Lower shell of a carrying case for a portable vacuum pump; 3,000 a year. Measure from the hinge axis at mid-width, which lies in the rim plane.

- Pump, hose and cord weigh 8.1 kg and fill 450 x 300 mm. The pump is 170 mm tall; the lid gives 75 mm above the rim.
- Four 20 mm rubber feet stand 137 and 263 mm ahead, 38 mm to one side and 52 mm to the other.
- The lid's knuckles span 25 to 210 mm each side. Two 9 x 50 mm rods are pressed in from the ends.
- The lid stops at 140°. The empty, open case must not topple.
- Latches, 62 mm wide with a 30 mm window, pivot 182 mm each side, 392 mm ahead and 4 mm above the rim, and hook in 40 mm below their pivots. A hanging latch must not block closing.
- Half the handle, 203 x 17 mm, reaches 401 mm ahead and takes 150 N.
- Soap splashes, 0 to 50 °C, van transport.
- The whole case may weigh 3.9 kg.

The weight limit rules out folded steel: 0.81 m² at 1 mm is 6.4 kg. I blow-mould a double wall in HDPE with 2.2 mm skins, which needs no large injection tool and stands soap and knocks. Round corners and drafted walls keep the skin even, and ledges stiffen the well.

The well is 100 mm deep, so the pump clears the lid by about 5 mm. Grooves under the feet press both skins into one 2.9 mm layer, so the floor can't give there.

The half grip is a hollow beam: 150 N x 190 mm / 4 over about 470 mm³ gives 15 MPa, against some 25 at yield in a cool room but only about 16 at 50 °C. A hand spreads the pull over some 85 mm, which brings the stress down to 150 N x (190 / 4 - 85 / 8) mm / 470 mm³ = 12 MPa, so the grip holds in the heat too. A 37 mm gap behind it takes gloved fingers.

The middle knuckle locates the lid, and the outer two have 8.9 mm holes that grip the rods. Two heels carry the floor back to about under the hinge axis, some 18 mm further than its round edge allows, so that the open case stands. Each catch has a 45° top that pushes a hanging latch aside, and a lip below for its nose.

CAD program (build123d, mm):

```python
"""Case base. The origin is at mid-width in the rim plane, 194 mm ahead of the hinge axis; x runs along the hinge, y toward it and z up."""

import math
from functools import cache
from build123d import *

CASE_W, CASE_D, CORNER_R, EDGE_R, RIM_R = 545, 404, 50, 22, 4
BASE_H, LID_H = 110, 85
SKIN, FLOOR = 2.2, 10  # blown wall, and both skins of a floor with the air between
FRONT, REAR = -CASE_D / 2, CASE_D / 2
WELL_W, WELL_D, WELL_Y, WELL_R, WELL_EDGE_R = 513, 354, -6, 36, 14
OUTER_DRAFT, WELL_DRAFT = 2, 7
NOTCH, BULGE = (160, 49, 61), (172, 42, 57)  # round the handle, outside and inside: width, depth, flank angle
GRIP_W, GRIP_D, GRIP_H, GRIP_OUT = 203, 17, 18, 5
STEP_H, STEP_X, STEP_Y = 19, 207, 135
DIMPLE_D, DIMPLE_PITCH = 22, (400, 254)  # in the corners of the lid's floor
TONGUE_OUT, TONGUE_W, TONGUE_H, TONGUE_END, CASE_PLAY = 7.7, 6.5, 1.2, 150, 0.8
BEAD_OUT, BEAD_W, BEAD_H = 6.2, 3, 0.6  # round the handle's opening
KNUCKLE_R, KNUCKLES, END_PLAY = 6.5, (24, 212, 230), 2  # the middle knuckle locates the lid; the outer ones leave room for shrinkage
HINGE_Y, LID_OPEN, LAND_DOWN = REAR - 8, 140, 22
ROD_L = 50
ROD_HOLES = (8.9, 9.3)
HEEL_X, HEEL_W, HEEL_D, HEEL_FLANK, HEEL_DRAFT = 150, 40, 32, 35, 1  # two heels carry the floor back to y = 196, behind the empty, open case's centre of mass
BLOW_HOLE, BLOW_AT = 8, (0, REAR, -LAND_DOWN)
LATCH_X = 182
LATCH_W = 62
RECESS_W, RECESS_D = LATCH_W + 2, 10
CATCH_W, CATCH_TOP, CATCH_END, CATCH_RAMP, CATCH_STEP = 26, 17, 36, 45, ((0, -27), (2, -23), (2, -18.5), (0, -13))
PIVOT_D = 7
PIVOT_Y = FRONT + 3.7
PIVOT_DOWN = 4
FOOT_X = 63
DOWN = (Align.CENTER, Align.CENTER, Align.MAX)
CUT = Mode.SUBTRACT


def slope(angle):
    return math.tan(math.radians(angle))


def polar(r, angle):
    return (r * math.cos(math.radians(angle)), r * math.sin(math.radians(angle)))


RODS = [Plane((s * (KNUCKLES[2] - 0.5), HINGE_Y, 0), z_dir=(s, 0, 0)) for s in (1, -1)]  # under their heads, in a shell's coordinates


def rounded(corners):
    """A face through corners (x, y, radius), counter-clockwise."""
    with BuildSketch() as s:
        Polygon(*[c[:2] for c in corners], align=None)
        for x, y, r in corners:
            fillet(s.vertices().sort_by_distance((x, y, 0))[0], r)
    return s.sketch


def grown(sketch, by):
    with BuildSketch() as s:
        add(sketch)
        if by:
            offset(amount=by)
    return s.sketch


def drafted(sketch, z0, z1, angle):
    """The sketch at z0, extruded to z1 and narrowing by the draft angle."""
    with BuildPart() as p:
        with BuildSketch(Plane.XY.offset(z0)):
            add(sketch)
        extrude(amount=z1 - z0)
        draft(p.faces().filter_by(Plane.XY, reverse=True), Plane.XY.offset(z0), angle if z1 > z0 else -angle)
    return p.part


def notched(w, d, r, notch_w, notch_d, angle):
    """A rounded rectangle with the handle's notch in its front edge."""
    half = [(notch_w / 2 - notch_d / slope(angle), notch_d - d / 2, 10), (notch_w / 2, -d / 2, 28), (w / 2, -d / 2, r), (w / 2, d / 2, r)]
    return rounded(half + [(-x, y, r) for x, y, r in reversed(half)])


def tub(plan, top, depth, lean, edge_r):
    """A drafted solid under the plan, with a round lower edge."""
    with BuildPart() as p:
        add(drafted(plan, top, -depth, lean))
        fillet(p.edges().group_by(Axis.Z)[0], edge_r)
    return p.part


def lump(profile, x0, x1, t):
    """A profile (y, z) from x0 to x1, with round ends."""
    with BuildPart() as p:
        with BuildSketch(Plane.YZ.offset(x0 + t)):
            add(grown(profile, -t))
        extrude(amount=x1 - x0 - 2 * t)
        fillet(p.faces().filter_by(Axis.X).edges(), RIM_R - t)
    return p.part


def wall_step(length, t):
    """The scoops that leave two stiffening ledges in a wall that faces -y; they fade out at both ends."""
    lean, low = STEP_H * slope(WELL_DRAFT), -STEP_H - t / 5
    with BuildPart() as p:
        with BuildSketch(Plane.YZ), Locations((t, 0)):
            Polygon((-6, 3), (-6, low - STEP_H - 6), (-lean - 0.4, low - STEP_H + 2), (-lean, low - 2), (-0.4, low + 2), (0, 3), align=None)
        extrude(amount=length, both=True)
        with BuildSketch(), Locations((0, t - 4.5)):
            Trapezoid(length + 44, 11, 18)
        extrude(amount=3 * STEP_H, both=True, mode=Mode.INTERSECT)
    return p.part


def latch_recess(h, t, step):
    """step: (height, z) of the low step that its back wall has beside a catch."""
    wall = [(FRONT + RECESS_D + (2 - z) * slope(OUTER_DRAFT) - high, z, 6) for high, z in ((0, -h - 20), *step, (0, 20))]
    with BuildPart() as p:
        with BuildSketch(Plane.YZ):
            add(grown(rounded([(FRONT - 50, 20, 5), (FRONT - 50, -h - 20, 5), *wall]), t))
        extrude(amount=RECESS_W, both=True)
        with BuildSketch(Plane.XY.offset(2)), Locations((0, FRONT)):
            Rectangle(RECESS_W + 2 * t, 60)
        extrude(amount=-h - 2, taper=-OUTER_DRAFT, mode=Mode.INTERSECT)
        fillet([e for e in p.edges() if e.bounding_box().min.Y > FRONT and abs(e.center().X) > 1], 2.5 + t)
    return p.part


def tongue(z, height, width):
    """A bead on the base's rim, a groove in the lid's; it stops at the hinge, the handle and the latches."""
    gaps = [(0, TONGUE_END + 50, CASE_W + 20), (0, FRONT, GRIP_W + 6), (-LATCH_X, FRONT, RECESS_W + 16), (LATCH_X, FRONT, RECESS_W + 16)]
    with BuildSketch() as plan, Locations((0, WELL_Y)):
        for out, mode in ((TONGUE_OUT + width / 2, Mode.ADD), (TONGUE_OUT - width / 2, CUT)):
            RectangleRounded(WELL_W + 2 * out, WELL_D + 2 * out, WELL_R + out, mode=mode)
    with BuildPart() as p:
        add(drafted(plan.sketch, z, z + height, 62))
        for x, y, length in gaps:
            with BuildSketch(mode=Mode.PRIVATE) as gap, Locations((x, y)):
                Rectangle(length + TONGUE_W - width, 100 + TONGUE_W - width)
            add(drafted(gap.sketch, z, z + height, -70), mode=CUT)
    return p.part


def knuckles(lid, t):
    middle, long, end = KNUCKLES
    spans = [(-end, -long), (-middle, middle), (long, end)]
    if lid:
        spans = [(END_PLAY - long, -middle - CASE_PLAY), (middle + CASE_PLAY, long - END_PLAY)]
    with BuildSketch() as profile:
        SlotCenterPoint((HINGE_Y, -10), (HINGE_Y, 0), 2 * KNUCKLE_R)
    return [lump(profile.sketch, *span, t) for span in spans]


def hinge_relief(t):
    """Room for the other shell's knuckles. The steep lands of the two shells meet when the lid is open."""
    clear, fall = KNUCKLE_R + CASE_PLAY, 48
    top = -clear / math.sin(math.radians(fall)) - 5 / slope(fall)
    crease = polar(clear / math.sin(math.radians(LID_OPEN / 2 - fall)), -LID_OPEN / 2)
    foot = (LAND_DOWN / slope(LID_OPEN / 2), -LAND_DOWN)
    with BuildPart() as p:
        with BuildSketch(Plane.YZ), Locations((HINGE_Y, 0)):
            add(grown(rounded([(top, 5, 0.5), (*crease, 3), (*foot, 0.5), (70, -LAND_DOWN, 0.5), (70, 5, 0.5)]), t))
        extrude(amount=CASE_W, both=True)
    return p.part


def catch(t):
    """Its top is a ramp that swings a hanging latch aside; below is a lip for the latch's nose."""
    back, low = FRONT + RECESS_D + 8, -CATCH_END
    profile = rounded([(back, -5, 4.2), (FRONT + (CATCH_TOP - 5) / slope(CATCH_RAMP), -5, 4.2), (FRONT, -CATCH_TOP, 4.2),
                       (FRONT + 0.5, low - 3, 4.2), (back, low + 7, 4.2)])
    return lump(profile, -CATCH_W / 2, CATCH_W / 2, t)


def heel(t):
    root = HEEL_W / 2 + HEEL_D / slope(HEEL_FLANK)
    half = [(root, REAR - 2 * HEEL_D, 9), (root, REAR - HEEL_D, 9), (HEEL_W / 2, REAR, 15)]
    return tub(grown(rounded(half + [(-x, y, r) for x, y, r in reversed(half)]), -t), -t - 2, BASE_H - t, HEEL_DRAFT, 5 - t)


def handle_bead(z, height, width):
    """The rim's bead, or groove, round the handle's opening."""
    notch_w, notch_d, angle = NOTCH
    low = GRIP_D - GRIP_OUT
    half = [(notch_w / 2 - y / slope(angle), FRONT + y, r) for y, r in ((low, 2), (notch_d, 10))]
    opening = rounded(half + [(-x, y, r) for x, y, r in reversed(half)])
    return drafted(grown(opening, BEAD_OUT + width / 2) - grown(opening, BEAD_OUT - width / 2), z, z + height, 45)


@cache
def shell_outside(lid, t=0):
    h = LID_H if lid else BASE_H
    with BuildSketch() as grip, Locations((0, FRONT - GRIP_OUT + GRIP_D / 2)):
        RectangleRounded(GRIP_W - 2 * t, GRIP_D - 2 * t, 7 - t)
    with BuildPart() as p:
        add(tub(grown(notched(CASE_W, CASE_D, CORNER_R, *NOTCH), -t), -t, h - t, OUTER_DRAFT, EDGE_R - t))
        add(tub(grip.sketch, -t, GRIP_H - t, OUTER_DRAFT, 5.5 - t))
        fillet(p.edges(Select.NEW), 2 + 1.1 * t)
        with Locations((-LATCH_X, 0), (LATCH_X, 0)):
            add(latch_recess(h, t, () if lid else CATCH_STEP), mode=CUT)
        fillet(p.edges(Select.NEW).filter_by_position(Axis.Z, -h, -5), RIM_R + 0.5 - t)
        fillet(p.faces().sort_by(Axis.Z)[-1].edges(), RIM_R - t)
        if not lid:
            with Locations((-LATCH_X, 0), (LATCH_X, 0)):
                add(catch(t))
            fillet(p.edges(Select.NEW), 2 + t)
            # grooves weld the two skins together under the pump's feet
            with BuildSketch(Plane.XY.offset(-h)), Locations((0, WELL_Y)), GridLocations(0, FOOT_X, 1, 3):
                SlotOverall(400 + 2.1 * t, 18 + 2.1 * t)
            extrude(amount=FLOOR - 2 * SKIN + 1.5 + t, taper=25, mode=CUT)
            fillet(p.faces().sort_by(Axis.Z)[0].inner_wires().edges(), 5 - t)
            with Locations((-HEEL_X, 0), (HEEL_X, 0)):
                add(heel(t))
    return p.part


@cache
def shell_form(lid, t=0):
    depth = (LID_H if lid else BASE_H) - FLOOR
    short = STEP_X - GRIP_W / 2 - 8
    walls = [(0, WELL_D / 2, 0, 2 * STEP_X)]
    for s in (-1, 1):
        walls += [(s * WELL_W / 2, 0, -90 * s, 2 * STEP_Y), (s * (STEP_X - short / 2), -WELL_D / 2, 180, short)]
    with BuildPart() as p:
        add(shell_outside(lid, t))
        add(hinge_relief(t), mode=CUT)
        add(knuckles(lid, t))
        fillet(p.edges(Select.NEW), 1 + 1.05 * t)
        with Locations((0, WELL_Y)):
            add(tub(grown(notched(WELL_W, WELL_D, WELL_R, *BULGE), t + 0.2), 0, depth + t, WELL_DRAFT, WELL_EDGE_R + t), mode=CUT)
        fillet(p.faces().filter_by(Plane.XY).sort_by(Axis.Z)[-1].inner_wires().sort_by(SortBy.LENGTH)[-1].edges(), 3.5 - 0.9 * t)
        add([Pos(x, y + WELL_Y) * Rot(0, 0, turn) * wall_step(length, t) for x, y, turn, length in walls], mode=CUT)
        if lid:
            add([tongue(-t, -TONGUE_H - 0.2 + t / 10, TONGUE_W + 0.8), handle_bead(-t, -BEAD_H - 0.2, BEAD_W + 0.8)], mode=CUT)
            with Locations(*[(x, PIVOT_Y, -PIVOT_DOWN) for x in (-LATCH_X, LATCH_X)]):
                Cylinder(PIVOT_D / 2 - t, RECESS_W + 12, rotation=(0, 90, 0))
            fillet(p.edges(Select.NEW), 0.8 + t)
            with Locations((0, WELL_Y, -depth - t)), GridLocations(*DIMPLE_PITCH, 2, 2):
                Cone(DIMPLE_D / 2 - 1, DIMPLE_D / 2, 0.6, align=DOWN, mode=CUT)
        else:
            add([tongue(-t, TONGUE_H, TONGUE_W - t / 8), handle_bead(-t, BEAD_H, BEAD_W)])
            if t:  # round the welds
                fillet(p.faces().filter_by(Plane.XY).sort_by_distance((0, FOOT_X / 2, -depth))[0].inner_wires().edges(), 1.2)
    return p.part


lid = False

with BuildPart() as p:
    add(shell_form(lid))
    add(shell_form(lid, SKIN), mode=CUT)
    with Locations(*RODS):  # the drill sizes the hollow of the knuckles, so that their skin wraps the rod over its whole length
        Cylinder(ROD_HOLES[lid] / 2, 2 * (ROD_L + 2), mode=CUT)
    with Locations(BLOW_AT):
        Cylinder(BLOW_HOLE / 2, 12, rotation=(90, 0, 0), mode=CUT)

result = p.part
```
